The right outer wing panel of a 55 kg drone needs its upper covering, 1,740 mm from root to tip; 60 are wanted a year, at low tooling cost. The chord is 430 mm as far as 380 mm from the root, then shrinks through a smooth curve that ends at 1,030 mm, and reaches 250 mm at the tip, where the leading edge lies 15 mm further back. At the root the surface rises 45 mm above the chord line. Ribs at most 120 mm apart carry the covering, and it meets the lower one along the leading and trailing edges. An aileron, hinged at 76 percent of the chord between 1,030 and 1,655 mm from the root, must be free to move. At 3 g the lift is 840 Pa, in sun and showers up to 45 °C.

The surface curves both along and across the wing, so a bent flat sheet won't follow it. I form 0.5 mm polycarbonate hot over a plug, which costs little for 60 a year, then trim and paint it. The sheet ends at the leading edge, where it stands upright, so it lifts off the plug without an undercut.

Taken as a flat strip between ribs 120 mm apart, 840 Pa bends it to about 36 MPa, against a yield near 60. Its softness in twist is the price of plain sheet, and the panel has to be tested for that.

The aileron's opening is routed parallel to the hinge, 629 mm long. It starts 5 mm ahead of the hinge axis and runs out through the trailing edge, with 2.5 mm corners. There are no other openings. Along the edges 0.09 mm is left off for the glue line to the lower covering.

The part in build123d (millimetres):

```python
"""Right upper skin."""

import math
from functools import cache
from build123d import *

X = Vector(1, 0, 0)
Z = Vector(0, 0, 1)
CUT = Mode.SUBTRACT
SIDES = (1, -1)  # left, right
BOND = 0.15
BEAM_Y = (50, 240)
BEAM_TOP = 520
WING_BOLT_X = (88, 122)
ROOT_AT = {"power": (30, 90), "signal": (66, 200)}
CHORD = 430
INCIDENCE = 2
WING_Z = 539
SKIN = 0.5
EDGE_GAP = 0.1
FLAT = math.tan(math.radians(INCIDENCE))
WING_FOIL = {1: ((0, 0), (0, 0.045), (0.13, 0.125), (0.4, 0.6 * 0.21), (0.72, 0.28 * 0.21)),
             -1: ((0, 0), (0, 0.018), (0.03, 0.03), (0.09, 0.91 * FLAT), (0.2, 0.8 * FLAT))}
TAIL_FOIL = dict.fromkeys(SIDES, ((0, 0), (0, 0.03), (0.05, 0.06), (0.15, 0.85 * 0.08), (0.26, 0.74 * 0.08)))
CENTRE_HALF = 580
INSERT = 140
OUTER = 1740
TIP_BACK = 15
TIP_CHORD = 250
CURVE = (380, 1030)  # between these the outer panel's edges sweep round into its taper
TAIL_CHORD = 300
TAIL_LONG = 710
PANELS = {"centre": (WING_FOIL, -CENTRE_HALF, CENTRE_HALF, CHORD),  # aerofoil, from, to, root chord
          "insert": (WING_FOIL, -INSERT / 2, INSERT / 2, CHORD),
          "outer": (WING_FOIL, 0, OUTER, CHORD),
          "tail": (TAIL_FOIL, 0, TAIL_LONG, TAIL_CHORD)}
HINGES = {"outer": (CURVE[1], 1655, 0.76), "tail": (25, TAIL_LONG - 25, 0.75)}  # from, to, share of the chord
HINGE_HIGH = 7
HINGE_GAP = 5
REAR_SPAR = (280, 13, 22, 1)
LOCK_IN = 12.5
SLEEVE_D = 10
SLEEVE_LONG = 51
SLEEVE_HEAD_D = 18
TAIL_SPARS = {"front": (60, 0, 20, 1), "rear": (185, 0, 14, 0.9)}
POLE_PITCH = 16
HORN_X = {"outer": 45, "tail": 310}
SERVO_Y = -90
HATCH_AT = (20, -9.5)
HATCH = (68, 76)
WING = Pos(0, 0, WING_Z) * Rot(-INCIDENCE, 0, 0)


def box(x0, x1, y0, y1, z0, z1):
    return Solid.make_box(abs(x1 - x0), abs(y1 - y0), abs(z1 - z0), Plane((min(x0, x1), min(y0, y1), min(z0, z1))))


def rod(start, way, long, d):
    return Solid.make_cylinder(d / 2, long, Plane(start, z_dir=way))


def point(frame, *at):
    return (frame * Pos(*at)).position


def heading(frame, way):
    return point(frame, way) - frame.position


def drill(holes):
    if holes:
        add([rod(Vector(at) - way, way, depth + 1, d) for at, way, d, depth in holes], mode=CUT)


def station(panel, x):
    """Leading edge and chord at x."""
    if panel != "outer":
        return 0, PANELS[panel][3]
    start, end = CURVE
    taper = ((min(max(x, start), end) - start) ** 2 / (2 * (end - start)) + max(x - end, 0)) / (OUTER - (start + end) / 2)
    return TIP_BACK * taper, CHORD - (CHORD - TIP_CHORD) * taper


def contour(panel, face, x, inset=0):
    """Points of the upper (1) or lower (-1) side from the leading to the trailing edge."""
    (lead, chord), edge = station(panel, x), SKIN + EDGE_GAP
    poles = [Vector(x, lead + u * chord, face * (h * chord + edge * bool(h))) for u, h in PANELS[panel][0][face]]
    spots = []
    for t in (k / 16 for k in range(17)):
        row = poles
        while len(row) > 2:
            row = [a + (b - a) * t for a, b in zip(row, row[1:])]
        way = (row[1] - row[0]).normalized()
        spots.append(row[0] + (row[1] - row[0]) * t + way.cross(X) * face * inset)
    return [*spots, Vector(x, lead + chord, face * (edge - inset / way.Y))]


def height(spots, y):
    a, b = next((a, b) for a, b in zip(spots, spots[1:]) if y <= b.Y)
    return a.Z + (b.Z - a.Z) * (y - a.Y) / (b.Y - a.Y)


def side_edges(spots):
    return [Edge.make_spline(spots[:-1], parameters=list(range(len(spots) - 1))), Edge.make_line(*spots[-2:])]


def ending(spots, y):
    """A contour that stops at y."""
    if y > spots[-2].Y + 0.5:
        return [*spots[:-1], spots[-2] + (spots[-1] - spots[-2]) * ((y - spots[-2].Y) / (spots[-1].Y - spots[-2].Y))]
    return [*(p for p in spots if p.Y < y - 0.5), Vector(spots[0].X, y, height(spots, y))]


def skin_body(panel, face):
    (_, first, last, _), count, wires = PANELS[panel], 30 if panel == "outer" else 1, []
    for x in (first + BOND + (last - first - 2 * BOND) * k / count for k in range(count + 1)):
        outer, inner = contour(panel, face, x), contour(panel, face, x, SKIN)
        wires.append(Wire([*side_edges(outer), Edge.make_line(outer[-1], inner[-1]), *side_edges(inner), Edge.make_line(inner[0], outer[0])]))
    return Solid.make_loft(wires, ruled=count == 1)


def rear_plane(panel, face):
    """The flat rear part of a side: origin over the hinge's inner end, x along the hinge, z up."""
    start, end, share = HINGES[panel]
    a, b = (ending(contour(panel, face, x), station(panel, x)[0] + share * station(panel, x)[1])[-1] for x in (start, end))
    return Plane(a, x_dir=b - a, z_dir=(b - a).cross(contour(panel, face, start)[-1] - a)), (b - a).length


@cache
def hinge(panel):
    """The hinge's frame in its panel, and its length."""
    plane, long = rear_plane(panel, -1)
    return plane.offset(HINGE_HIGH).location, round(long)


def hatch_frame(panel):
    return hinge(panel)[0] * Pos(HORN_X[panel], SERVO_Y, -HINGE_HIGH)


def skin_windows(panel, face):
    """What is routed out of a skin, in plan: centre, turn, size and corner radius."""
    frame, long = hinge(panel)
    way = heading(frame, X)
    turn, aft = math.degrees(math.atan2(way.Y, way.X)), Z.cross(way).normalized()
    windows = [(point(frame, long / 2, 0, 0) + aft * (60 - HINGE_GAP), turn, (long, 120), 2.5)]
    if face < 0:
        windows.append((point(hatch_frame(panel), *HATCH_AT, SKIN / 2), turn, (HATCH[0] + 1, HATCH[1] + 1), 4))
    return windows


def wing_bolts():
    return [(side * x, y) for side in SIDES for x, y in ((WING_BOLT_X[0], BEAM_Y[0]), (WING_BOLT_X[1], BEAM_Y[0]), (WING_BOLT_X[1], BEAM_Y[1]))]


def wing_ducts(side):
    """Where the plus, minus and signal leads enter the centre wing."""
    (x, y), signal = ROOT_AT.values()
    return [*((side * (x + pole * POLE_PITCH / 4), y + pole * POLE_PITCH / 2) for pole in (-1, 1)), (side * signal[0], signal[1])]


def skin_holes(panel, face):
    def hole(x, y, d, way=Z):
        return Vector(x, y, height(contour(panel, face, x), y)) + way * face * 3, way * -face, d, 12

    holes, up = [], heading(WING.inverse(), Z)
    if panel == "centre":
        level = BEAM_TOP + (SLEEVE_LONG if face > 0 else 3)
        holes += [hole(x, point(WING.inverse(), x, y, level).Y, (SLEEVE_HEAD_D if face > 0 else SLEEVE_D) + 1, up) for x, y in wing_bolts()]
    if face < 0:
        spots = {"centre": [spot for side in SIDES for spot in (*wing_ducts(side), (side * (CENTRE_HALF - LOCK_IN), REAR_SPAR[0]))],
                 "outer": [(LOCK_IN, REAR_SPAR[0])], "tail": [(x, TAIL_SPARS["front"][0]) for x in (LOCK_IN, TAIL_LONG - LOCK_IN)]}
        holes += [hole(x, y, 12) for x, y in spots[panel]]
    return holes


@cache
def skin(panel, face):
    with BuildPart() as sheet:
        add(skin_body(panel, face))
        add(box(-OUTER, OUTER, -1, CHORD + 1, -0.09, 0.09), mode=CUT)  # glue line between the two sides
        if panel in HINGES:
            with BuildSketch():
                for at, turn, size, corner in skin_windows(panel, face):
                    with Locations((at.X, at.Y)):
                        RectangleRounded(*size, corner, rotation=turn)
            extrude(amount=60, both=True, mode=CUT)
        drill(skin_holes(panel, face))
    return sheet.part


piece = skin("outer", 1)

with BuildPart() as right:
    add(piece)
    mirror(about=Plane.YZ, mode=Mode.REPLACE)

result = right.part
```
